Front of the camera housing on a robotic mower; it holds the camera and its glass, and closes a hood. Datum: the lens axis where it leaves the face, which looks forward and 32 degrees down.

- Hood: its front edge lies 2.5 mm behind the face. The face is 32 mm wide at its top, 13.5 above the axis, and 48 wide at its lower end, 24.2 below.
- Under that end the housing leans forward again, 10 mm in 33 of height, down to the mower's body shell. In mower axes the shell passes 39 below and 7 behind the datum, and rises rearward at about 30 degrees. A bead 1.3 wide and 2.2 high runs along this foot.
- Camera: Ø12 lens barrel; board front 12 behind the face, with 2.2 mm screws 10 to each side of the axis. It sees 135 degrees.
- Glass: Ø14 × 1.
- Sun and rain; 30,000 a year, unpainted.

The wide view decides the front: no rim round the glass may stand ahead of it. So the glass lies flush, in a seat Ø14.4 and 1 deep, with a Ø12.3 hole behind it for the barrel.

ASA bears sun without paint. The piece is moulded along the lens axis, which forms seat, hole and screw bosses without slides. Two Ø4.6 bosses reach 12 back and set the camera's distance.

The plate is 2.5 thick, up to the hood's edge. Its panel is sunk by 0.6, leaving a frame 1.8 wide round the outside and a bezel round the glass.

The chin under the face belongs to this piece too, so no joint crosses the front. Solid, it would be up to about 6 thick, and would sink and warp, so it is cored from behind, up to a front wall of a little over 2 and out to 2.5 from each flank. Nearly all of the chin lies ahead of the face, and a core that stopped level with the face would leave that solid, so this one runs on to the front wall, down to the chin's foot. The chin's foot stays 0.5 off the shell, so that it can't hold the housing up.

The part in FreeCAD (millimetres):

```python
"""Camera face. Drawn along the camera's axis, from the datum. The deck and pod points are in mower axes: x to its left, y to the rear, z up from the lawn under the rear axle."""

import math
import FreeCAD as App
import Part
from FreeCAD import Vector


def both(places):
    """The places, and their mirror images on the right side."""
    return [(side * p[0], *p[1:]) for p in places for side in ((1, -1) if p[0] else (1,))]


def oblong(x0, x1, y0, y1):
    return [(x0, y0), (x1, y0), (x1, y1), (x0, y1)]


WALL = 2.5
DRAFT = 1
DECK_X = (0, 50, 90, 125, 145, 165, 190, 215)
DECK = {
    -440: (127, 121, 112, 103, 97, 90, 81, 72),
    -413: (149, 144, 136, 128, 122, 115, 106, 97),
    -397: (161, 156, 149, 140, 134, 127, 118, 109),
    -370: (177, 173, 166, 156, 149, 141, 131, 121),
    -340: (188, 186, 180, 169, 160, 151, 139, 127),
    -300: (197, 196, 191, 180, 170, 158, 143, 128),
    -250: (205, 204, 201, 190, 180, 168, 152, 136),
    -200: (211, 210, 208, 198, 189, 177, 160, 143),
    -150: (216, 216, 215, 208, 199, 186, 164, 146),
    -115: (219, 219, 219, 214, 208, 198, 179, 170),
    -80: (222, 222, 222, 220, 218, 215, 209, 207),
    -40: (224, 224, 224, 225, 229, 232, 231, 230),
    0: (226, 226, 225, 227, 233, 239, 238, 237),
    40: (227, 227, 225, 223, 227, 234, 234, 233),
    80: (226, 225, 220, 212, 210, 213, 212, 210),
    108: (221, 218, 210, 200, 195, 191, 185, 180),
    140: (203, 199, 190, 178, 167, 155, 141, 136),
}
POD_BROW, POD_KNEE, POD_FOOT, POD_PEAK, POD_HEEL = (-410, 212), (-390, 180), (-400, 147), (-380, 229), (-322, 177)
POD_HALF = 16
POD_FLARE = 0.16
POD_LEAN = 0.15
POD_BEAD, POD_FRAME = (1.3, 2.2), (1.8, 0.6)  # width and height of the bead round its foot, and of the frame round its face
LENS_DOWN, LENS_WINDOW_D, LENS_BEZEL_D = 13.5, 14, 17.5  # from the brow, along the camera's face
CAMERA_HOLES, CAMERA_DEPTH = both([(10, 0)]), 12
TINY = 2.2  # thread-forming screws
PILOT = {TINY: 1.75}
BOSS = {TINY: 4.6}


def tan(degrees):
    return math.tan(math.radians(degrees))


def bisect(knots, t):
    """How many of the knots lie at or below t."""
    return sum(knot <= t for knot in knots)


def fair(knots, values, t):
    """The value at t on a smooth curve through the values."""
    def slope(k):
        a, b = max(k - 1, 0), min(k + 1, len(knots) - 1)
        if k in (a, b):
            return (values[b] - values[a]) / (knots[b] - knots[a])
        h0, h1 = knots[k] - knots[a], knots[b] - knots[k]
        return ((values[k] - values[a]) / h0 * h1 + (values[b] - values[k]) / h1 * h0) / (h0 + h1)
    i = min(max(bisect(knots, t) - 1, 0), len(knots) - 2)
    h = knots[i + 1] - knots[i]
    s = (t - knots[i]) / h
    return (1 + 2 * s) * (1 - s) ** 2 * values[i] + s * (1 - s) ** 2 * h * slope(i) + s * s * (3 - 2 * s) * values[i + 1] + s * s * (s - 1) * h * slope(i + 1)


def steps(a, b, count):
    return [a + (b - a) * k / count for k in range(count + 1)]


def spline(points):
    curve = Part.BSplineCurve()
    curve.interpolate(Points=points, Parameters=[float(k) for k in range(len(points))])
    return curve.toShape()


def border(corners, grow=0.0):
    """Lines and arcs through corners (x, y, radius), anticlockwise, moved out all round by grow."""
    points, edges, ends = [Vector(c[0], c[1], 0) for c in corners], [], []
    for k, corner in enumerate(corners):
        a, b = (points[k] - points[k - 1]).normalize(), (points[(k + 1) % len(points)] - points[k]).normalize()
        turn = math.atan2(a.cross(b).z, a.dot(b))
        at = points[k] + Vector(a.y + b.y, -a.x - b.x, 0) * (grow / (1 + a.dot(b)))
        r = max(corner[2] + math.copysign(1, turn) * grow, 0.3) if len(corner) > 2 and corner[2] else 0
        back = r * math.tan(abs(turn) / 2)
        ends.append((at - a * back, at, at + b * back, abs(turn)))
    for k, (start, at, end, turn) in enumerate(ends):
        edges.append(Part.LineSegment(ends[k - 1][2], start).toShape())
        chord = (end - start).Length
        if chord > 1e-6:
            middle = (start + end) * 0.5
            crown = middle + (at - middle).normalize() * (chord / 2 * math.tan(turn / 4))
            edges.append(Part.Arc(start, crown, end).toShape())
    return edges


def outline(corners, grow, place):
    return Part.Wire(border(corners, grow)).transformed(place.toMatrix())


def block(corners, z0, z1, draft=DRAFT, grow=0.0):
    """The outline at z0, drawn to z1 and narrowing by the draft on the way."""
    start = outline(corners, grow, App.Placement(Vector(0, 0, z0), App.Rotation()))
    end = outline(corners, grow - abs(z1 - z0) * tan(draft), App.Placement(Vector(0, 0, z1), App.Rotation()))
    return Part.makeLoft([start, end], True, True)


def across(corners, x0, x1, grow=0.0):
    """A side outline (y, z), drawn from x0 to x1."""
    place = App.Placement(Vector(x0, 0, 0), App.Rotation(Vector(1, 1, 1), 120))
    return Part.Face(outline(corners, grow, place)).extrude(Vector(x1 - x0, 0, 0))


def peg(x, y, z0, z1, d, draft=0):
    """A round of diameter d at z0 that widens by the draft toward z1."""
    base, way, height = Vector(x, y, z0), Vector(0, 0, z1 - z0), abs(z1 - z0)
    return Part.makeCone(d / 2, d / 2 + height * tan(draft), height, base, way) if draft else Part.makeCylinder(d / 2, height, base, way)


def funnel(corners, z0, z1, draft, grow=0.0):
    """The outline at z0, drawn to z1 and widening by the draft on the way."""
    return block(corners, z1, z0, draft, grow + abs(z1 - z0) * tan(draft))


def deck_z(x, y, under=0.0):
    """Height of the deck, or of a face that lies so far under it."""
    if under:
        return deck_z(x, y) - under * math.hypot(1, deck_z(x + 0.5, y) - deck_z(x - 0.5, y), deck_z(x, y + 0.5) - deck_z(x, y - 0.5))
    rows = list(DECK)
    near = rows[max(bisect(rows, y) - 3, 0):][:6]
    return fair(near, [fair((-DECK_X[1], *DECK_X), (DECK[row][1], *DECK[row]), abs(x)) for row in near], y)


def below(under=0.0):
    """All that lies under the deck, which is the mower's upper skin."""
    half, front, back, floor = 155, -412, 132, 90
    rows = []
    for y in steps(front, back, 26):
        top = [Vector(x, y, deck_z(x, y, under)) for x in steps(-half, half, 14)]
        rest = Part.makePolygon([top[-1], Vector(half, y, floor), Vector(-half, y, floor), top[0]])
        rows.append(Part.Wire([spline(top), *rest.Edges]))
    return Part.makeLoft(rows, True, False, False, 8)


def pod_body(under=0.0):
    """The camera pod as a solid, or the room inside it, which is open at the front."""
    if under:
        side = across([(POD_BROW[0] - 15, POD_BROW[1] - 8.5), (-425, 140), (POD_HEEL[0], 140), POD_HEEL, (*POD_PEAK, 13)], -50, 50, -under)
    else:
        side = across([POD_BROW, POD_KNEE, POD_FOOT, (POD_HEEL[0], POD_FOOT[1]), POD_HEEL, (*POD_PEAK, 13)], -50, 50)
    for way in (1, -1):
        side = side.cut(Part.makeCylinder(200, 100, Vector(way * (POD_HALF - under), *POD_BROW), Vector(way, -POD_FLARE, POD_LEAN)))
    side = side.Solids[0]
    if under:
        return side
    return side.makeFillet(1.2, [e for e in side.Edges if abs(e.CenterOfMass.x) > 1 and e.CenterOfMass.z > POD_FOOT[1] + 1 and e.CenterOfMass.y < POD_HEEL[0] - 1])


def pod_bead():
    """Runs round the pod's foot."""
    width, height = POD_BEAD
    chin = across([(POD_KNEE[0] - width, POD_KNEE[1]), (POD_FOOT[0] - width, POD_FOOT[1]), (POD_HEEL[0], POD_FOOT[1]), (POD_HEEL[0], POD_PEAK[1])], -50, 50)
    return pod_body(-width).common(chin).common(below(-height))


def camera_plane():
    """On the camera's face at the lens, looking out."""
    brow = Vector(0, *POD_BROW)
    down = (Vector(0, *POD_KNEE) - brow).normalize()
    return App.Placement(brow + down * LENS_DOWN, App.Rotation(Vector(1, 0, 0), math.degrees(math.atan2(-down.z, -down.y))))


def pod_front():
    """What belongs to the camera's face, and not to its hood."""
    plane = camera_plane()
    high, knee = (plane.multVec(Vector(0, v, -WALL)) for v in (30, LENS_DOWN - math.dist(POD_BROW, POD_KNEE) - 0.5))
    return across([(high.y, high.z), (-440, high.z), (-440, 130), (knee.y + 2, 130), (knee.y, knee.z)], -60, 60)


back = camera_plane().inverse().toMatrix()
knee = LENS_DOWN - math.dist(POD_BROW, POD_KNEE)
spread = POD_HALF + POD_FLARE * (POD_KNEE[0] - POD_BROW[0]) + POD_LEAN * (POD_BROW[1] - POD_KNEE[1])
panel = [(-spread, knee, 3), (spread, knee, 3), (POD_HALF, LENS_DOWN, 3), (-POD_HALF, LENS_DOWN, 3)]

pod = pod_body().fuse(pod_bead()).removeSplitter()
face = pod.common(pod_front()).cut(below(-0.5)).transformed(back)
face = face.cut(funnel(panel, -POD_FRAME[1], 1, 20, -POD_FRAME[0]).cut(peg(0, 0, 1, -1, LENS_BEZEL_D - 0.7, 20)))
chin = across([(POD_KNEE[0] + 2.4, POD_KNEE[1] - 1), (POD_FOOT[0] + 2.4, POD_FOOT[1]), (-370, POD_FOOT[1]), (-370, POD_KNEE[1] + 10)], -50, 50)
core = pod_body(WALL).common(chin).transformed(back)
face = face.cut(core.common(block(oblong(-30, 30, knee - 19, knee - 2), -30, 15)))  # the chin's core, which runs on ahead of the face to the front wall
face = face.multiFuse([peg(x, y, -CAMERA_DEPTH, -1, BOSS[TINY], DRAFT) for x, y in CAMERA_HOLES]).removeSplitter()
for hole in [peg(0, 0, -1, 0, LENS_WINDOW_D + 0.4), peg(0, 0, -WALL, 0, 12.3), *[peg(x, y, -CAMERA_DEPTH, -WALL, PILOT[TINY]) for x, y in CAMERA_HOLES]]:
    face = face.cut(hole)

result = face.removeSplitter()
Part.show(result)
```
